The stator of a ten-pole, 3000 rpm servo motor is wound on twelve separate bobbins that slide on from outside; a yoke ring goes over them afterwards. You design the sheet that forms the teeth.

All sizes are from the motor axis. The rotor is 45 mm across and needs 0.5 mm of air all round. Each bobbin starts at radius 24.7 and has a passage at least 6.2 wide. The yoke's inner flats lie at radius 33.4, with twelve seats 6.06 wide that reach to 34.53. The bonded stack is 49 long.

Peak torque is 7.2 N m, or 313 N at the bore, shared by the teeth. The bore must stay round without a fixture for each tooth. The winding may reach 120 °C. Plan for 2.8 million sheets a year.

Ten poles at 3000 rpm reverse the field at 250 Hz, so eddy currents call for thin sheet: M270-35A, 0.35 mm, with a bonding varnish. 140 sheets make the 49 mm stack. At millions a year the sheet is stamped, the bore first and the outline a station later, and the stack bonds in the die's heated choke.

All twelve teeth stay in one ring, joined at the 46 mm bore by bridges just under 0.6 mm thick. They leak some flux from tooth to tooth, but they keep the bore true, and only one piece has to be handled.

Each tooth is 6 mm wide with parallel sides, so a bobbin slides over it with 0.1 mm a side. The shoe spreads over 24° of the 30° pitch and ends at radius 24.6, just below the bobbin. The tip reaches 34.5 mm, which puts it 1.1 mm into the yoke's seat, with 0.03 mm of play at each flank.

The part in FreeCAD (millimetres):

```python
"""Tooth lamination."""

import math
import FreeCAD as App
import Part
from FreeCAD import Vector

SHEET = 0.35
TEETH = 12
AIR_BORE, BRIDGE, BRIDGE_ANGLE, SHOE_BACK = 46, 0.6, 3, 24.6  # bridges tie the twelve teeth into one ring
TOOTH_W = 6
TOOTH_END = 34.5


def polar(r, degrees):
    return r * math.cos(math.radians(degrees)), r * math.sin(math.radians(degrees))


def turn(point, degrees):
    c, s = polar(1, degrees)
    return point[0] * c - point[1] * s, point[0] * s + point[1] * c


def outline(corners):
    """A closed face through corners (x, y)."""
    points = [Vector(x, y, 0) for x, y in corners]
    return Part.Face(Part.makePolygon(points + points[:1]))


def tooth_corners():
    half, root, angle = TOOTH_W / 2, AIR_BORE / 2 + BRIDGE, 180 / TEETH - BRIDGE_ANGLE
    tooth = [polar(root, -angle), (SHOE_BACK, -half), (TOOTH_END, -half), (TOOTH_END, half), (SHOE_BACK, half), polar(root, angle)]
    return [turn(p, 360 * (k + 0.5) / TEETH) for k in range(TEETH) for p in tooth]


lamination = outline(tooth_corners()).extrude(Vector(0, 0, SHEET))
lamination = lamination.cut(Part.makeCylinder(AIR_BORE / 2, SHEET))

result = lamination
Part.show(result)
```
